Between the scanner slot and the torso of a reception robot sits a visible silver band. Design it for 1,000 robots a year. Coordinates: x from the centre plane, y back from the wheel axle, z from the floor.

- It spans z 339 to 421 and continues the body's outline: 240 wide and y −113 to 162 at the top, about 245 wide and y −117 to 170 at the bottom.
- It rests on a metal deck whose top is at z 418, with M4 threads at (±55, −80) and (±55, 137).
- Two frame uprights stand on that deck and rise through the band. Their feet fill x out to ±103, y −54 to 121.
- The torso shell above has a 3 mm wall and must be located sideways.
- A 2 mm sheet closes the underside and needs a seat.
- A sonar with two 16 mm cans, 26 apart, looks forward at z 390.
- Knocks and wiping are its only loads.

A curved, visible ring made a thousand times a year suits injection moulding, in ABS that takes silver paint. The outline already narrows upward by about 2 degrees at the sides and more at the back, so the core draws out downward without added draft.

The wall is 3 mm. A 3 mm flange at the top lies on the deck and takes the four screws through 5 mm holes. Its middle is open, 210 mm wide from y −58 to 123, which clears the uprights' feet by at least 2 mm along the edges and by 1.6 mm at the rear corners.

A rim 1.8 mm thick and 3 mm high stands on the flange, 0.5 mm inside the torso's wall, and locates it. The opening is cut up through the rim's full 3 mm. Cut through the flange alone, it would leave the rim overhanging it by 0.5 mm at the two rear corners, an undercut that would catch in the mould. The rim is about 1.5 mm thick there. At the bottom half the wall is cut away for 2.1 mm, which makes a ledge for the 2 mm sheet and hides its edge.

The sonar ports lie across the mould's pull. They are drilled afterwards at 16.5 mm, which leaves a gap for glue and saves a slide.

The model, in FreeCAD:

```python
"""Waist."""

import math
import FreeCAD as App
import Part
from FreeCAD import Vector

Y, Z = Vector(0, 1, 0), Vector(0, 0, 1)
SIDES = (1, -1)  # the robot's left, then its right
WALL = 3
DRAFT = 1.5
SHEET = 2
CLEAR = {3: 3.4, 4: 4.5, 5: 5.5, 6: 6.2}
LAP = 3  # overlap of shell lips
WAIST_BOTTOM = 339
WAIST_TOP = 421
WAIST_SONAR_Z = 390
SONAR_CAN = 16
SONAR_PITCH = 26
PORT_DEPTH = 15
GLUE_GAP = 0.5
TORSO_ROWS = [(330, -117, 171, 123, 4), (WAIST_TOP, -113, 162, 120, 4), (520, -109, 154, 118, 4.5),
              (700, -92, 147, 115, 4.8), (880, -70, 142, 110, 5), (990, -56, 139, 107, 5)]


def turn(angle, length=1.0):
    """The two components of a length at an angle."""
    return length * math.cos(math.radians(angle)), length * math.sin(math.radians(angle))


WAIST_SCREWS = [(s * 55, y) for s in SIDES for y in (-80, 137)]
UPRIGHT_X = 100


def slab(z0, z1):
    """All that lies between the given heights."""
    return Part.makeBox(1200, 1200, z1 - z0, Vector(-600, -600, z0))


def eased(rows, count):
    """Rows at even steps, on curves that pass through the given ones and never overshoot them."""
    steps = [math.hypot(b[0] - a[0], max(abs(v - u) for u, v in zip(a[1:5], b[1:5]))) for a, b in zip(rows, rows[1:])]
    rates = [[(v - u) / h for u, v in zip(a, b)] for a, b, h in zip(rows, rows[1:], steps)]
    inner = [[2 * p * q / (p + q) if p * q > 0 else 0 for p, q in zip(a, b)] for a, b in zip(rates, rates[1:])]
    slopes, out = [rates[0], *inner, rates[-1]], []
    for i in range(count):
        s, k = i * sum(steps) / (count - 1), 0
        while k < len(steps) - 1 and s > steps[k]:
            s, k = s - steps[k], k + 1
        t, h = s / steps[k], steps[k]
        out.append([(1 + 2 * t) * (1 - t) ** 2 * a + t * (1 - t) ** 2 * h * p + t * t * (3 - 2 * t) * b + t * t * (t - 1) * h * q
                    for a, b, p, q in zip(rows[k], rows[k + 1], slopes[k], slopes[k + 1])])
    return out


def stations(rows, inset, count):
    """Sections (z, y0, y1, x0, x1, ...) of the body that lies an even wall inside the rows."""
    fine = eased(rows, 800)
    first, last = rows[0][0] + inset, rows[-1][0] - inset
    kept = [r for r in fine if first - 1e-6 <= r[0] <= last + 1e-6]
    out = []
    for i in range(count):
        row = kept[round(i * (len(kept) - 1) / (count - 1))]
        z = {0: first, count - 1: last}.get(i, row[0])
        near = [(r, math.sqrt(inset**2 - (r[0] - z) ** 2)) for r in fine if abs(r[0] - z) < inset] or [(row, 0)]
        limits = [max(r[k] + e for r, e in near) if k % 2 else min(r[k] - e for r, e in near) for k in range(1, 5)]
        out.append((z, *limits, *row[5:]))
    return out


def oval(z, y0, y1, x0, x1, fullness):
    """A section across Z, widest at x = 0 and drafted from there; fullness 2 is an ellipse, 5 nearly square."""
    k, middle, edges = (8 * 2 ** (-1 / fullness) - 4) / 3, (y0 + y1) / 2, []
    for quarter, (y, x) in enumerate([(y1, x0), (y0, x0), (y0, x1), (y1, x1)]):
        corner = y - math.copysign(x * math.tan(math.radians(DRAFT)), y - middle)
        poles = [Vector(0, y, z), Vector(k * x, y + k * (corner - y), z),
                 Vector(x, middle + k * (corner - middle), z), Vector(x, middle, z)]
        curve = Part.BezierCurve()
        curve.setPoles(poles[::-1] if quarter % 2 else poles)
        edges.append(curve.toShape())
    return Part.Wire(edges)


def tablet(z, y0, y1, half, r):
    """A section across Z: a rectangle with rounded corners."""
    corners = [(half - r, y1 - r), (r - half, y1 - r), (r - half, y0 + r), (half - r, y0 + r)]
    arcs = [[Vector(x, y, z) + Vector(*turn(90 * k + a, r), 0) for a in (0, 45, 90)] for k, (x, y) in enumerate(corners)]
    return Part.Wire([edge for a, b in zip(arcs, arcs[1:] + arcs[:1])
                      for edge in (Part.Arc(*a).toShape(), Part.LineSegment(a[2], b[0]).toShape())])


def tray(z0, z1, y0, y1, half, r, draft):
    """A rounded prism along Z that widens from z0 to z1 by its draft."""
    more = abs(z1 - z0) * math.tan(math.radians(draft))
    return Part.makeLoft([tablet(z0, y0, y1, half, r),
                          tablet(z1, y0 - more, y1 + more, half + more, r + more)], True, True)


def torso_skin(inset):
    rows = [(z, front, back, -half, half, n) for z, front, back, half, n in TORSO_ROWS]
    return Part.makeLoft([oval(*r) for r in stations(rows, inset, 12)], True, False, False, 8)


def torso_ring(z, inset, at=None):
    """The torso's outline at a height, drawn in, and laid at that height or another."""
    _, front, back, half, n = min(eased(TORSO_ROWS, 661), key=lambda row: abs(row[0] - z))
    return oval(z if at is None else at, front + inset, back - inset, inset - half, half - inset, n)


def sonar_ports():
    """The drills for the sonar. The cans lie on the floors of their ports, and glue fills the rest."""
    return [Part.makeCylinder((SONAR_CAN + GLUE_GAP) / 2, PORT_DEPTH,
                              Vector(s * SONAR_PITCH / 2, -113.8 + 7 - PORT_DEPTH, WAIST_SONAR_Z + GLUE_GAP / 2), Y)
            for s in SIDES]


def waist_moulding():
    waist = torso_skin(0).common(slab(WAIST_BOTTOM, WAIST_TOP))
    waist = waist.cut(torso_skin(WALL).common(slab(0, WAIST_TOP - WALL)))
    waist = waist.cut(Part.Face(torso_ring(WAIST_BOTTOM, WALL / 2, WAIST_BOTTOM - 1)).extrude(Z * (SHEET + 1.1)))
    rim = [Part.Face(torso_ring(WAIST_TOP, WALL + more)).extrude(Z * LAP) for more in (0.5, 2.3)]
    waist = waist.fuse(rim[0].cut(rim[1])).removeSplitter()
    waist = waist.cut(tray(WAIST_TOP - WALL - 1, WAIST_TOP + LAP + 1, -58, 123, UPRIGHT_X + 5, 3, 1))  # also through the rim, or it overhangs two corners
    return waist.cut([Part.makeCylinder((CLEAR[4] + 0.5) / 2, 5, Vector(x, y, WAIST_TOP), -Z) for x, y in WAIST_SCREWS])


moulding = waist_moulding()

result = moulding.cut(sonar_ports())
Part.show(result)
```
